The head of a child-height robot sits behind its two supporting posts, and this part joins the posts at the top and carries the neck. Take the point midway between the posts as datum. They are 30 mm square steel tubes, centred 62 mm either side. The neck bracket is centred 55 mm behind the datum and needs M5 threads 19 mm either side and 15 mm fore and aft of that centre. A plastic collar, 98 mm wide and 56 mm deep, stands round the bracket and is held by 2.9 mm tapping screws from below, 42 mm either side. The head's leads pass up through the neck's centre in a grommet that fits a 22 mm hole. A child can push the head backward with 100 N, 283 mm above this part. The frame is painted after joining; 1,500 a year.

The neck hangs out behind the posts, so this part works as a short cantilever as well as a tie. I cut it by laser from 5 mm S235 and weld it to both tubes. The thickness also gives the M5 screws 5 mm of thread, so no nuts are needed underneath.

Over the posts the plate is 166 mm wide and 42 mm deep, which leaves a 6 mm ledge round the tubes' outer sides for the weld. Behind them it tapers to the collar's 98 mm and ends 88 mm back, 5 mm past the collar.

The push gives 100 × 283 = 28,300 N mm. At the front pair of bracket screws the plate is 147 mm wide less two 5 mm holes, or 571 mm³, so the stress there is about 50 MPa. The 22 mm grommet hole sits at the neck's centre. There is also a 76 × 26 mm window between the posts. It stops 2 mm short of their rear faces, where the moment passes into the tubes. Reckoned on the tubes' own width alone, 2 × 30 = 60 mm or 250 mm³, the same moment gives about 113 MPa there. That is the plate's highest stress, and about half of the 235 MPa at which S235 yields.

The model, in CadQuery:

```python
"""Top plate. The origin is on the floor, midway between the posts; y runs backward and z up, so the underside lies at z = 819."""

import cadquery as cq

CLEAR = {2: 2.4, 2.9: 3.2, 3: 3.4, 3.5: 4, 4: 4.5, 5: 5.5, 6: 6.6}
PLATE_T = 5
TOP_PLATE_Z, TOP_PLATE_W, TOP_PLATE_Y, TOP_PLATE_WINDOW = 819, 166, (-21, 88), (76, 26, 8)
NECK_Z = TOP_PLATE_Z + PLATE_T
NECK_GROMMET_HOLE = 22
PIVOT_Y = 55
YOKE_SCREW = (19, 15)
COLLAR = (98, 56, 5)
COLLAR_BOSS_X = 42
SIDES = (-1, 1)


def both(half):
    return [*half, *[(-u, v) for u, v in reversed(half)]]


YOKE_SCREWS = [(s * YOKE_SCREW[0], t * YOKE_SCREW[1]) for s in SIDES for t in SIDES]
COLLAR_SCREWS = [(s * COLLAR_BOSS_X, 0) for s in SIDES]

front, back = TOP_PLATE_Y
width, height, radius = TOP_PLATE_WINDOW
window = (
    cq.Workplane("XY", origin=(0, 0, TOP_PLATE_Z))
    .rect(width, height)
    .extrude(PLATE_T)
    .edges("|Z")
    .fillet(radius)
)
plate = (
    cq.Workplane("XY", origin=(0, 0, TOP_PLATE_Z))
    .polyline(both([(TOP_PLATE_W / 2, front), (TOP_PLATE_W / 2, -front), (COLLAR[0] / 2, back)]))
    .close()
    .extrude(PLATE_T)
    .edges("|Z and (not >Y)")
    .fillet(5)
    .edges("|Z and >Y")
    .fillet(8)
    .cut(window)
    .faces(">Z")
    .workplane(origin=(0, PIVOT_Y, NECK_Z))
    .hole(NECK_GROMMET_HOLE)
    .pushPoints(YOKE_SCREWS)
    .hole(5)
    .pushPoints(COLLAR_SCREWS)
    .hole(CLEAR[3.5])
)

result = plate
```
